- Holds all supply connections at the foot of a polishing machine's back.
- Datum: centreline at floor level; x toward the machine's right, z up.
- Posts have M5 threads at x ±450, z 165 and 355. Jambs stand 936 apart, a sill ends at z 135.4, and a removable panel starts at z 382. That panel comes off for belt service while the supplies stay connected.
- At z 260: mains inlet, x 350, body 72, four M5 on a 68 square; bulkhead unions M20 for air, x −20, and pure water, x −330; cooling-water blocks behind, x −130 and −220, each with two M5 44 apart and a fitting that needs 30.
- Air filter inside: M5 at x 150, z 286 and 334.
- Waste tube, 31.75 outside: x 280, z 225.
- Earth stud M6, welded on inside: x 280, z 345. A 4 mm² lead joins it to the mains inlet's earth terminal.
- Plugs and hoses are pulled by hand; water drips.
- 40 a year.

The supplies get a panel of their own, so the one above can come off for the belt with nothing disconnected. It is a flat plate of 930 × 240 mm, with 3 mm to each jamb, 4.6 mm to the sill and 2 mm to the next panel.

Every plug and hose tugs at it, and it is held only at its four corners. I therefore use 3.04 mm DC01 instead of 1.9 mm sheet, which makes it (3.04 / 1.9)³ = 4.1 times as stiff.

All the details are holes, so one laser program cuts the part without bending or tooling. The inlet's hole is 72.5 mm and those of the unions 20.3 mm, which lets them slip in and clamp on the plate. The cooling-water holes are 30 mm, so the fittings pass through and screw into the blocks behind. The waste tube is welded in. A hole of the tube's own 31.75 mm would not let in a tube only 0.1 mm over size, so the hole is 32 mm; the weld closes the gap.

Edges are broken by 0.3 mm, and the panel is powder coated against drips. The coat would insulate it from its screws, and it carries the mains inlet. The earth stud is therefore welded on before coating, and its thread and collar are masked. The stud is a bought part, so the program leaves it out.

CAD program (CadQuery, mm):

```python
"""Service panel. The origin is the middle of its lower edge, 140 above the floor, on the inner face; z is up and the outside faces +y."""

import cadquery as cq

CLEAR = {3: 3.4, 4: 4.5, 5: 5.5, 6: 6.6, 8: 9, 10: 11, 12: 13.5}
BREAK = 0.3
HALF = 490
SKIN = 1.9
INNER = HALF - SKIN
TUBE = 76.2
POST_X = INNER - TUBE / 2
SERVICE_Z = 140
SERVICE_H = 240
SERVICE_T = 3.04
PANEL_W = 930
SERVICE_SCREWS = [(x, z) for x in (-POST_X, POST_X) for z in (165, 355)]
DRAIN_D = 31.75
WASTE_X = 280
WASTE_ZS = (310, 225)
PORT_Z, MAINS_X, AIR_X, WATER_XS, PURE_X = 260, 350, -20, (-130, -220), -330
BLOCK_SCREWS = [(-22, 0), (22, 0)]
FILTER_X, FILTER_Z, FILTER_SCREWS = 150, 310, [(0, -24), (0, 24)]
INLET_D = 72
INLET_BOLTS = 68


def square_of(pitch, x=0, y=0):
    return [(x + u * pitch / 2, y + v * pitch / 2) for u in (-1, 1) for v in (-1, 1)]


def moved(points, x=0, y=0):
    return [(u + x, v + y) for u, v in points]


panel = (
    cq.Workplane("XZ")
    .center(0, SERVICE_H / 2)
    .rect(PANEL_W, SERVICE_H)
    .extrude(-SERVICE_T)
    .edges("|Y")
    .fillet(3)
)

# Ports and drain, with the cut edges of both sides broken
panel = (
    panel.faces("<Y")
    .workplane(origin=(0, 0, 0))
    .pushPoints([(MAINS_X, PORT_Z - SERVICE_Z)])
    .hole(INLET_D + 0.5)
    .pushPoints([(x, PORT_Z - SERVICE_Z) for x in (AIR_X, PURE_X)])
    .hole(20.3)
    .pushPoints([(x, PORT_Z - SERVICE_Z) for x in WATER_XS])
    .hole(30)
    .pushPoints([(WASTE_X, WASTE_ZS[1] - SERVICE_Z)])
    .hole(DRAIN_D + 0.25)  # lets the tube in; the weld closes the gap
    .faces("<Y or >Y")
    .edges()
    .chamfer(BREAK)
)

# Screw holes, left as cut: the screw heads cover them
block_screws = [at for x in WATER_XS for at in moved(BLOCK_SCREWS, x, PORT_Z - SERVICE_Z)]
filter_screws = moved(FILTER_SCREWS, FILTER_X, FILTER_Z - SERVICE_Z)
inlet_bolts = square_of(INLET_BOLTS, MAINS_X, PORT_Z - SERVICE_Z)

result = (
    panel.faces("<Y")
    .workplane(origin=(0, 0, 0))
    .pushPoints(moved(SERVICE_SCREWS, 0, -SERVICE_Z))
    .hole(6)
    .pushPoints(block_screws + filter_screws + inlet_bolts)
    .hole(CLEAR[5])
)
```
